Each side of a 145 kg indoor robot rests on a rocking steel arm, and this part carries the arm's pivot on the robot's 8 mm floor plate. The pivot pin is 16 mm, lies level across the robot, and stands 30 mm above the plate's top. It runs in two flanged sintered bronze bushes, 22 mm outside and 16 mm long with the flange, whose 28 x 3 mm flanges face the arm. The arm is 19.5 mm thick and swings 4° each way. It reaches down to the plate; its top edge is 22 mm above the pin and climbs 0.35 mm per millimetre ahead of it. A tyre and a rib stand 30 mm behind the pin, and a frame plate 29 mm ahead. At worst one pivot takes 1,400 N, and the arm's wheels push up as far as 34 mm to the outside of its middle. The welded floor plate may be out of flat. Yearly need: 200.

Two separate bearing blocks would follow every warp of the welded plate and pinch the pin. I make one fork that straddles the arm, milled from a 6061 block, and ream both 22 mm seats in a single pass, so they stay in line whatever the plate does.

The slot is 25.7 mm wide: the arm, two 3 mm flanges and 0.1 mm of play a side. It is open below for the arm. The bridge's underside is 35 mm above the pin. At the fork's front edge, 24 mm ahead, the arm's top reaches about 33 mm at full swing, which still clears the slot's rounded corners by 1 mm.

The legs are 20 mm thick and 48 mm long, which keeps 5 mm or more from the frame and tyre. Four M6 threads in their feet take screws from under the plate. The bushes don't share the load evenly, as the wheels stand outside the arm. The bushes' middles are 35.7 mm apart, so the outer one takes up to 1,400 x (1/2 + 34/35.7) = 2,030 N. That is 2,030/(16 x 16) = 7.9 MPa, within the 10 MPa or so that sintered bronze bears in slow motion.

CAD program (build123d, mm):

```python
"""Pivot block. A fork over the rocker: both seats are reamed to 22 H7 in one pass, so that they stay in line whatever the welded plate does."""

import functools
import math
from collections import namedtuple
from build123d import *

PITCH = {2.5: 0.45, 3: 0.5, 4: 0.7, 5: 0.8, 6: 1, 8: 1.25, 12: 1.75, 14: 1, 20: 1.5, 22: 1.5}  # M14 to M22 are fine threads
FLOOR_GAP, BASE_T = 37, 8
BASE_Z = FLOOR_GAP + BASE_T
WHEEL_D = 150
AXLE_Z = WHEEL_D / 2
ROCKER_T = 19.5
ROCKER_PLAY = 0.1
BUSH = (16, 22, 16)
BUSH_FLANGE = (28, 3)
BLOCK, BLOCK_BRIDGE, BLOCK_CORNER, BLOCK_SCREW = (20, 48, 75), 10, 6.5, 15  # one leg of the fork, and the bridge over the rocker
BLOCK_GAP = ROCKER_T + 2 * (ROCKER_PLAY + BUSH_FLANGE[1])
X = Vector(1, 0, 0)
Y = Vector(0, 1, 0)
FLIP = Rot(180, 0, 0)


def frame(origin, x, z):
    return Plane(origin, x_dir=x, z_dir=z).location


def point(place, x=0, y=0, z=0):
    return (place * Pos(x, y, z)).position


def way(place, x=0, y=0, z=1):
    return point(place, x, y, z) - place.position


def grid(w, h, x=0, y=0):
    return [(x + i * w / 2, y + k * h / 2) for i in (-1, 1) for k in (-1, 1)]


def on(place, spots, z=0):
    return [place * Pos(x, y, z) for x, y in spots]


HOME = Location()
Bore = namedtuple("Bore", "at along d depth through tap tap_depth sink seat ream", defaults=(0, 0, 0, None, 0))


def plain(places, d, depth, through=True):
    """Holes that go down from each place, against its z."""
    return [Bore(p.position, way(p, z=-1), d, depth, through) for p in places]


def tapped(places, m, reach, through=False):
    """Threads for a screw that reaches so far in; in a through hole, reach is the wall."""
    thread = reach if through else math.ceil(2 * (reach + 1.5 * PITCH[m])) / 2
    depth = reach if through else thread + math.ceil(4 * PITCH[m]) / 2
    return [h._replace(tap=m, tap_depth=thread) for h in plain(places, round(round((m - PITCH[m]) * 20) / 20, 2), depth, through)]


def reamed(places, d, depth, through=False, chip_room=1):
    return [h._replace(ream=d, tap_depth=depth) for h in plain(places, round(d - 0.2, 1), depth if through else depth + chip_room, through)]


def section(profile):
    """A half section for revolving, from (r, z) corners; a third number is a chamfer."""
    with BuildSketch(Plane.XZ) as half:
        Polygon(*broken(profile), align=None)
    return half.sketch


def broken(profile):
    corners = []
    for before, here, after in zip(profile[-1:] + profile, profile, profile[1:] + profile[:1]):
        for other in (before, after) if len(here) > 2 else ():
            part = here[2] / math.dist(here[:2], other[:2])
            corners.append((here[0] + (other[0] - here[0]) * part, here[1] + (other[1] - here[1]) * part))
        if len(here) == 2:
            corners.append(here)
    return corners


def turned(profile):
    with BuildPart() as piece:
        revolve(section(profile), Axis.Z)
    return piece.part


@functools.cache
def cutter(d, depth, through, tap, tap_depth, sink, seat, ream):
    """What drill, tap, reamer and countersink take out, with z along the hole. Threads are plain, at the major diameter."""
    r, past = (tap or ream or d) / 2, 0.6
    mouth = [(sink / 2, -past), (sink / 2, 0), (r, sink / 2 - r)] if sink else [(seat[0] / 2, -past), (seat[0] / 2, seat[1]), (r, seat[1])] if seat else [(r, -past)]
    step = [(r, tap_depth), (d / 2, tap_depth), (d / 2, depth)] if 0 < tap_depth < depth else [(r, depth)]
    end = [(r, depth + past), (0, depth + past)] if through else [*step, (0, depth + 0.3 * d)]
    return turned([(0, -past), *mouth, *end])


def drill(holes):
    add([Plane(h.at, z_dir=h.along).location * cutter(*h[2:]) for h in holes], mode=Mode.SUBTRACT)


BLOCK_SCREWS = grid(BLOCK_GAP + BLOCK[0], 2 * BLOCK_SCREW)
BLOCK_W = BLOCK_GAP + 2 * BLOCK[0]
BLOCK_BORE = frame((0, 0, AXLE_Z - BASE_Z), Y, X)
BLOCK_HOLES = {"side": reamed([BLOCK_BORE * Pos(0, 0, BLOCK_W / 2)], BUSH[1], BLOCK_W, True), "under": tapped([p * FLIP for p in on(HOME, BLOCK_SCREWS)], 6, 20 - BASE_T)}


def block_outline():
    with BuildSketch() as flat:
        Rectangle(BLOCK_W, BLOCK[2], align=(Align.CENTER, Align.MIN))
        RectangleRounded(BLOCK_GAP, 2 * (BLOCK[2] - BLOCK_BRIDGE), BLOCK_CORNER, mode=Mode.SUBTRACT)
    return flat.sketch


with BuildPart() as block:
    extrude(Plane.XZ * block_outline(), BLOCK[1] / 2, both=True)
    drill(sum(BLOCK_HOLES.values(), []))

result = block.part
```
